This is the middle body of a servo motor, 84 mm long between a front flange and a rear shield. It grips the stator and carries its heat out. Datum: front face, z rearward; angles seen from behind, from the right.

- Stator: steel ring 56.1 ±0.015 mm, z = 14 to 68, with a 2.6 mm wide, 1.2 mm deep notch that must point straight down. Hold 3.81 N·m up to 115 °C.
- Flange: 54.96 mm spigot, 4 mm long, with O-ring; M3 screws on a 61.5 mm circle at 32° and every 90°, reaching 6.5 mm in.
- Shield: 56.96 mm spigot, likewise; M2.5 screws on 61.5 mm at 58, 122, 238 and 302°, reaching 5.7 mm in.
- Tips of four M2.5 screws end 0.5 mm from the rear face, on 63 mm at ±32 and 180 ±32°.
- Keep the way free behind four 7 mm screw heads on a 70 mm circle at 45°.
- Within 60 x 60 mm; splashes.
- 20,000 a year.

The same section runs the whole length, so I extrude it, then saw, bore and tap it. The corners are cut back to a cross of two 60 x 40 mm bars. This frees the four screw heads, and the lobes left over take the threads.

The stator is held by a shrink fit in a 56 K7 bore, 0.076 to 0.136 mm tight. Heating to 115 °C takes away 0.061 mm, so it still grips. The tightest fit puts about 168 MPa into the wall on average, and more at the flutes, where it is 1.7 mm thick, which is why the alloy is 6061-T6.

The ring is led in from the rear by a cone and stops on a shoulder where the bore narrows to 55 mm; an undercut lets its edge seat. A reamed hole underneath takes a 2.5 mm dowel for the notch, with a countersink for sealing epoxy. Small cones in the rear face clear the screw tips.

The model, in FreeCAD:

```python
"""Stator housing."""

import math

import FreeCAD as App
import Part
from FreeCAD import Vector

FRAME = 60
LOBE_WIDTH, LOBE_RADIUS, FLUTE_RADIUS = 40, 3, 3.5
FLANGE_THICK = 9
HOUSING_LENGTH = 84
LEAD_IN = 0.4
LOBE_ANGLE = 32
CASE_SCREW_CIRCLE, COVER_SCREW_CIRCLE = 61.5, 63
FLANGE_SCREW_ANGLES = [LOBE_ANGLE + 90 * k for k in range(4)]
COVER_SCREW_ANGLES = [side + way * LOBE_ANGLE for side in (0, 180) for way in (-1, 1)]
SHIELD_SCREW_ANGLES = [angle + 90 for angle in COVER_SCREW_ANGLES]
TAP_DRILL = {2.5: 2.05, 3: 2.5, 5: 4.2}
DRILL_PAST = 1.5
FLANGE_THREAD_DEEP = 8
SHIELD_THREAD_DEEP = 7
UNDERCUT_D, UNDERCUT_WIDE = 56.4, 1.3  # lets the stator's edge reach its shoulder
TIP_RELIEF_D = 3.6  # cones in the housing under the tips of the cover screws
FRONT_BORE = 55
REAR_BORE = 57
STACK_AT, SHEET, SHEETS = 23, 0.5, 108
STACK = SHEET * SHEETS
STACK_END = STACK_AT + STACK
STATOR_BORE = 56
STATOR_LEAD_IN = 2
DOWEL_D, DOWEL_LONG, DOWEL_OVER, DOWEL_AT, DOWEL_ANGLE = 2.5, 3, 0.02, 72, 270  # clocks the stator
DOWEL_SINK = 3.5  # holds a ring of epoxy round the dowel's end
X, Y, Z = Vector(1, 0, 0), Vector(0, 1, 0), Vector(0, 0, 1)


def lean(length, angle):
    return length * math.tan(math.radians(angle))


def polar(radius, angle):
    return radius * math.cos(math.radians(angle)), radius * math.sin(math.radians(angle))


def circle_of(diameter, angles, z=0):
    return [Vector(*polar(diameter / 2, angle), z) for angle in angles]


def half_section(*corners):
    """A face to revolve about z, from corners (diameter, z)."""
    points = [Vector(d / 2, 0, z) for d, z in corners]
    return Part.Face(Part.makePolygon(points + points[:1]))


def frame_block(length):
    """The fluted square of the housing, as a solid."""
    wide = Part.makeBox(FRAME, LOBE_WIDTH, length, Vector(-FRAME / 2, -LOBE_WIDTH / 2, 0))
    tall = Part.makeBox(LOBE_WIDTH, FRAME, length, Vector(-LOBE_WIDTH / 2, -FRAME / 2, 0))
    block = wide.fuse(tall).removeSplitter()

    def upright_edges(flutes):
        # the flutes' corners lie nearer the axis than the lobes' corners
        return [e for e in block.Edges
                if e.BoundBox.ZLength > length / 2
                and (math.hypot(e.CenterOfMass.x, e.CenterOfMass.y) < FRAME / 2) == flutes]

    block = block.makeFillet(LOBE_RADIUS, upright_edges(False))
    # the lobes' fillets end further out than FRAME / 2, so only the flutes' corners are taken
    return block.makeFillet(FLUTE_RADIUS, upright_edges(True))


def tapped_hole(size, deep):
    """Half section of a blind tapped hole that runs from z = 0 toward -z."""
    drill, sink = TAP_DRILL[size], size + LEAD_IN
    floor = -deep - DRILL_PAST
    return half_section((0, 0), (sink, 0), (size, (size - sink) / 2), (size, -deep), (drill, -deep),
                        (drill, floor), (0, floor - lean(drill / 2, 20)))


def blind_thread(size, deep):
    return tapped_hole(size, deep).revolve(Vector(), Z, 360)


shoulder, seat_end = STACK_AT - FLANGE_THICK, STACK_END - FLANGE_THICK
front_hole, rear_hole = blind_thread(3, FLANGE_THREAD_DEEP), blind_thread(2.5, SHIELD_THREAD_DEEP)
front_hole = front_hole.rotated(Vector(), X, 180)

housing = frame_block(HOUSING_LENGTH)

# stepped bore: the stator clears the O-ring's seat, is led in by a cone and stops on the shoulder
bore = half_section(
    (0, 0), (FRONT_BORE + 2 * LEAD_IN, 0), (FRONT_BORE, LEAD_IN), (FRONT_BORE, shoulder), (UNDERCUT_D, shoulder),
    (UNDERCUT_D, shoulder + UNDERCUT_WIDE), (STATOR_BORE, shoulder + UNDERCUT_WIDE), (STATOR_BORE, seat_end),
    (REAR_BORE, seat_end + STATOR_LEAD_IN), (REAR_BORE, HOUSING_LENGTH - LEAD_IN),
    (REAR_BORE + 2 * LEAD_IN, HOUSING_LENGTH), (0, HOUSING_LENGTH),
).revolve(Vector(), Z, 360)
housing = housing.cut(bore)

dowel_place = Vector(*polar(FRAME / 2, DOWEL_ANGLE), DOWEL_AT - FLANGE_THICK)
housing = housing.cut(Part.makeCylinder((DOWEL_D - DOWEL_OVER) / 2, DOWEL_LONG, dowel_place, Y))
housing = housing.cut(Part.makeCone(DOWEL_SINK / 2, 0, DOWEL_SINK / 2, dowel_place, Y))

for place in circle_of(CASE_SCREW_CIRCLE, FLANGE_SCREW_ANGLES):
    housing = housing.cut(front_hole.translated(place))
for place in circle_of(CASE_SCREW_CIRCLE, SHIELD_SCREW_ANGLES, HOUSING_LENGTH):
    housing = housing.cut(rear_hole.translated(place))
for place in circle_of(COVER_SCREW_CIRCLE, COVER_SCREW_ANGLES, HOUSING_LENGTH):
    housing = housing.cut(Part.makeCone(TIP_RELIEF_D / 2, 0, TIP_RELIEF_D / 2, place, -Z))

result = housing
Part.show(result)
```
